Please design the last housing of a robot wrist, 200 a year. It turns on the fifth joint and carries the tool spindle at right angles to it, with a pair of mitre gears inside.

Datum: centre of the foot face, z along the fifth axis, x towards the tool.
- Joint hub: 34 mm pilot on the axis, six M4 threads on a 45 mm circle, the first at 30°, reached from inside.
- A face seal runs at 50 mm radius under the foot, on a stainless ring 1 mm thick, 103.6 mm across, with a 92.4 mm hole; the ring must end flush.
- Spindle case: 40 mm across, axis at z = 28, flange seated at x = 52, four M3 screws on a 48.6 mm circle at 45°.
- A flat cover with six M3 screws lies on a plane that crosses the axis at z = 42 and rises 30° towards the tool.

Peak torque is 13 N m about the fifth axis and 6 N m about the tool's. Vapour and wiping outside, grease inside.

Two bores at right angles and a gear room between them make a compact block, so I cast it solid in A356, then machine it from five sides, with its pocket open to the cover.

The pocket is 60 mm across, which lets a driver and the heads of all six M4 screws reach the 6 mm floor. They carry 13 / 0.0225 / 6 ≈ 96 N each in shear at peak torque.

The 40 mm spindle bore runs 33 mm in from the front face and opens into the pocket, where the gears meet. The foot has a step 1 mm deep from 46 to 54 mm radius, so the stainless seal ring lies flush; only the nose's two lower corners reach further out.

Above a round foot of 105 mm the body narrows to 84 mm, and to 72 mm at the nose. The sloping face is milled flat and tapped for the cover. A small drilled dot at the back of the foot marks the joint's zero.

The part in build123d (millimetres):

```python
"""Wrist housing. The origin is the wrist's centre on the fifth axis; the foot face, the brief's datum, lies at z = 67."""

import functools
import math
from typing import NamedTuple
from build123d import *

class Holes(NamedTuple):
    """Like holes that enter a plane against its normal. kind: clear, countersunk, blind, tap (blind), tap through, ream, bore or spot."""
    plane: Plane
    points: list
    d: float
    depth: float
    kind: str = "clear"
    sink: tuple = ()  # counterbore: diameter, depth


def polar(r, angle, about=(0, 0)):
    return about[0] + r * math.cos(math.radians(angle)), about[1] + r * math.sin(math.radians(angle))


def circle_of(r, count, first=0, about=(0, 0)):
    return [polar(r, first + 360 * k / count, about) for k in range(count)]


def both_y(points):
    return [(x, side * y) for x, y in points for side in (1, -1)]


def above(z, points, *sizes, on=Plane.XY):
    """Holes that enter downward at the height z."""
    return Holes(on.offset(z), points, *sizes)


def below(z, points, *sizes, on=Plane.XY):
    """Holes that enter upward at the height z."""
    return Holes(Plane(on.offset(z).origin, on.x_dir, -on.z_dir), [(x, -y) for x, y in points], *sizes)


def radial(r, z, angle, on=Plane.XY):
    """The plane that touches a rim; its x runs along the rim's axis."""
    return Plane(on.from_local_coords((*polar(r, angle), z)), on.z_dir, on.x_dir.rotate(Axis((0, 0, 0), on.z_dir), angle))


def zero_mark(r, z, angle=0, on=Plane.XY):
    """A dot on a rim. At an axis's zero it lines up with the dot across the joint, which finds the motor's turn; the encoder count stored at calibration gives the exact zero."""
    return Holes(radial(r, z, angle, on), MIDDLE, MARK_D, MARK_DEPTH, "blind")


MIDDLE = [(0, 0)]
PITCH = {3: 0.5, 4: 0.7, 5: 0.8, 6: 1, 10: 1, 12: 1.75, 20: 1}  # M10 and M20 are fine threads
WRIST_OFFSET = 95
STOCK = 3  # on the machined faces of castings
DRAFT = 1.2
LEAD_IN = 0.5
GROOVE_WIDTH = 3
WEAR_RING, WEAR_SEAT = 1, 8  # each face seal runs on a polished stainless ring, bonded flush into a seat of this width
MARK_D, MARK_DEPTH, RING_MARK_DEPTH = 2, 1, 0.5  # zero marks; on the joint rings the face seal's groove lies close behind them
WRIST_BARREL_R = 53.5
J5_SEAT = 43
J5_RING_TOP = 66
HOUSING_FOOT = 67
HOUSING_FLOOR = 73
J5_GROOVE = 50
J5_PILOT = 34
J5_HUB_THREADS = [above(HOUSING_FOOT, circle_of(22.5, 6, 30), 4, 8, "tap"), below(J5_SEAT - 2, circle_of(15.5, 6), 3, 7, "tap")]
HOUSING_R, HOUSING_HALF, HOUSING_NOSE, HOUSING_FRONT, HOUSING_TOP = 52.5, 42, 36, 52, 131
WRIST_SLANT = 30
WRIST_SLANT_PLANE = Plane(Location((-4, 0, 107), (0, -WRIST_SLANT, 0)))
WRIST_COVER_SCREWS = both_y([(-38, 15), (0, 35), (38, 28)])
WRIST_COVER_THREADS = Holes(WRIST_SLANT_PLANE, WRIST_COVER_SCREWS, 3, 6, "tap")
J6_PLANE = Plane((0, 0, WRIST_OFFSET), (0, 0, -1), (1, 0, 0))
J6_CASE_D = 40
J6_RING_TOP = 57.5
J6_CASE_HOLES = above(J6_RING_TOP, circle_of(24.3, 4, 45), 3.4, J6_RING_TOP - HOUSING_FRONT, "clear", (6, 3.2))
J5_MARKS = zero_mark(WRIST_BARREL_R, J5_RING_TOP - 3.5, 180)._replace(depth=RING_MARK_DEPTH), zero_mark(HOUSING_R, HOUSING_FOOT + 3, 180)
HOUSING_POCKET = above(HOUSING_TOP, [(-2, 0)], 60, HOUSING_TOP - HOUSING_FLOOR, "spot")
HOUSING_FOOT_HOLES = [below(HOUSING_FOOT, MIDDLE, J5_PILOT, HOUSING_FLOOR - HOUSING_FOOT + 1, "bore"), below(HOUSING_FOOT, J5_HUB_THREADS[0].points, 4.5, HOUSING_FLOOR - HOUSING_FOOT)]
HOUSING_J6_HOLES = [above(HOUSING_FRONT, MIDDLE, J6_CASE_D, 33, "bore", on=J6_PLANE), above(HOUSING_FRONT, J6_CASE_HOLES.points, 3, 7, "tap", on=J6_PLANE)]


def outline(points, plane=Plane.XY):
    """A sketch through points; a third number rounds that corner."""
    with BuildSketch(plane) as sketch:
        with BuildLine():
            Polyline(*[p[:2] for p in points], close=True)
        make_face()
        for x, y, r in [p for p in points if len(p) > 2]:
            fillet(sketch.vertices().sort_by_distance((x, y, 0))[0], r)
    return sketch.sketch


def turn(profile, on=Plane.XY, at=(0, 0), mode=Mode.ADD):
    """Revolves a profile (r, z) about the normal of a plane."""
    origin = on.from_local_coords((*at, 0))
    revolve(outline(profile, Plane(origin, on.x_dir, -on.y_dir)), Axis(origin, on.z_dir), mode=mode)


def drill(*groups):
    for holes in groups:
        r = holes.d / 2
        wall = [(r, 0), (r, -holes.depth)]
        if holes.sink:
            wall[:1] = [(holes.sink[0] / 2, 0), (holes.sink[0] / 2, -holes.sink[1]), (r, -holes.sink[1])]
        if holes.kind == "bore":
            wall[:1] = [(r + LEAD_IN, 0), (r, -LEAD_IN)]
        if holes.kind == "countersunk":
            wall[:1] = [(2 * r + 1, 1), (r, -r)]
        if holes.kind == "tap":
            core = r - PITCH[holes.d] / 2
            wall += [(core, -holes.depth), (core, -holes.depth - 2 * PITCH[holes.d])]
        with BuildPart(mode=Mode.PRIVATE) as hole:
            turn([(0, wall[0][1]), *wall, (0, wall[-1][1])])
        with Locations(holes.plane), Locations(*holes.points):
            add(hole.part, mode=Mode.SUBTRACT)


def groove(r, face, depth, at=(0, 0), width=GROOVE_WIDTH, on=Plane.XY):
    """A seal's groove in an end face; it goes down if depth is negative."""
    a, b = r - width / 2, r + width / 2
    turn([(a, face), (b, face), (b, face + depth), (a, face + depth)], on, at, Mode.SUBTRACT)


def face_off(plane, keep=Keep.BOTTOM):
    split(bisect_by=plane, keep=keep)


@functools.cache
def wrist_housing_blank():
    foot, front = HOUSING_FOOT - STOCK, HOUSING_FRONT + STOCK + 1
    with BuildPart() as blank:
        with BuildSketch(Plane.XY.offset(foot)) as plan:
            with BuildLine():
                side = [(-4, HOUSING_HALF), (26, HOUSING_HALF), (38, HOUSING_NOSE), (front, HOUSING_NOSE)]
                Polyline(*[(x, -y) for x, y in side], *side[::-1])
                ThreePointArc(side[0], (-4 - HOUSING_HALF, 0), (-4, -HOUSING_HALF))
            make_face()
            fillet([v for v in plan.vertices() if v.X > 0], 6)
        extrude(amount=HOUSING_TOP + STOCK - foot, taper=DRAFT)
        turn([(0, foot), (HOUSING_R, foot), (HOUSING_R - 0.3, HOUSING_FOOT + 8, 10), (HOUSING_HALF - 7, HOUSING_FOOT + 34), (0, HOUSING_FOOT + 34)])
        face_off(WRIST_SLANT_PLANE.offset(STOCK))
    return blank.part


with BuildPart() as housing:
    add(wrist_housing_blank())
    face_off(Plane.XY.offset(HOUSING_FOOT), Keep.TOP)
    for plane in (WRIST_SLANT_PLANE, Plane.XY.offset(HOUSING_TOP), J6_PLANE.offset(HOUSING_FRONT)):
        face_off(plane)
    groove(J5_GROOVE, HOUSING_FOOT, WEAR_RING, width=WEAR_SEAT)
    drill(HOUSING_POCKET, *HOUSING_FOOT_HOLES, *HOUSING_J6_HOLES, WRIST_COVER_THREADS, J5_MARKS[1])

result = housing.part
```
